In a dust extractor, a cartridge filter stands over the mouth of a vacuum turbine. Unfiltered air must not slip past its foot. This piece joins filter and turbine inside the case.

Datum: the turbine's axis, at the inner face of the case floor.
- Floor opening: 50 mm.
- Turbine, below the floor: four M5 threads on a 100 mm circle, at 45°. The screws come from above, with 9.5 mm heads, and also hold the turbine.
- Filter: rubber collar 18 mm high with a free bore of 115 mm, which seals when its radius is stretched by 1 to 2 mm. Above the collar the filter is 118 mm inside.
- The filter is pushed on and pulled off by hand.
- Air: 30 l/s; vacuum up to 12 kPa.
- Annual need: 150.

The collar seals by stretching, so the seat is a round, shallow cup that it pushes over. An outside diameter of 118 mm stretches the collar by 1.5 mm in radius. The side is straight for 16 mm, then tapers in by 2 mm over the last 6 mm. That taper leads the collar on and clears the filter's bore above it.

The floor is 3 mm thick with a 50 mm hole that matches the case's opening. Four 5.5 mm holes let the turbine's screws clamp it down, so it needs no fixings of its own. The screws alone don't make the joint under it airtight, and unfiltered air could creep through there to the 50 mm hole. The seat is therefore bedded on the case floor in an unbroken ring of sealant, outside the screw holes. The 3 mm side wall leaves 112 mm inside, enough for the screw heads and a key.

At 150 a year a mould would not pay, and turning would waste most of a 118 mm bar. Sintered PA12 needs no tool and is tough enough for repeated filter changes.

The model, in build123d:

```python
"""Filter seat. The turbine's screws clamp it to the tub's floor; the filter's collar pushes over it"""

import math
from build123d import *

FILTER_SEAT = 118
FILTER_COLLAR = 18
Z = Vector(0, 0, 1)
CUT = Mode.SUBTRACT
ON_END = (Align.CENTER, Align.CENTER, Align.MIN)
CLEARANCE = {3: 3.4, 3.5: 3.9, 4: 4.5, 5: 5.5, 6: 6.6, 8: 9}


def at(point, way=Z, across=None):
    """The place whose z axis points along way."""
    return Location(Plane(Vector(point), x_dir=across, z_dir=way))


def bolt_circle(d, count=4, start=45):
    return [(d / 2 * math.cos(a), d / 2 * math.sin(a)) for a in (math.radians(start + 360 * k / count) for k in range(count))]


def on(axis, level, outline):
    """An outline as points in space, on the plane square to that axis."""
    return [Vector({"x": (level, u, v), "y": (u, level, v), "z": (u, v, level)}[axis]) for u, v in outline]


def boss(points, way, d, length, mode=Mode.ADD):
    with Locations(*(at(p, way) for p in points)):
        Cylinder(d / 2, length, align=ON_END, mode=mode)


def bore(points, way, d, length):
    boss(points, way, d, length, CUT)


def turned(profile, mode=Mode.ADD):
    """Revolves (radius, z) points about z."""
    with BuildSketch(Plane.XZ) as section:
        Polygon(*profile, align=None)
    revolve(section.sketch, Axis.Z, mode=mode)


r = FILTER_SEAT / 2
with BuildPart() as part:
    turned([(25, 0), (r, 0), (r, FILTER_COLLAR - 2), (r - 2, FILTER_COLLAR + 4), (r - 3, FILTER_COLLAR + 4), (r - 3, 3), (25, 3)])
    bore(on("z", 0, bolt_circle(100)), Z, CLEARANCE[5], 3)

result = part.part
```
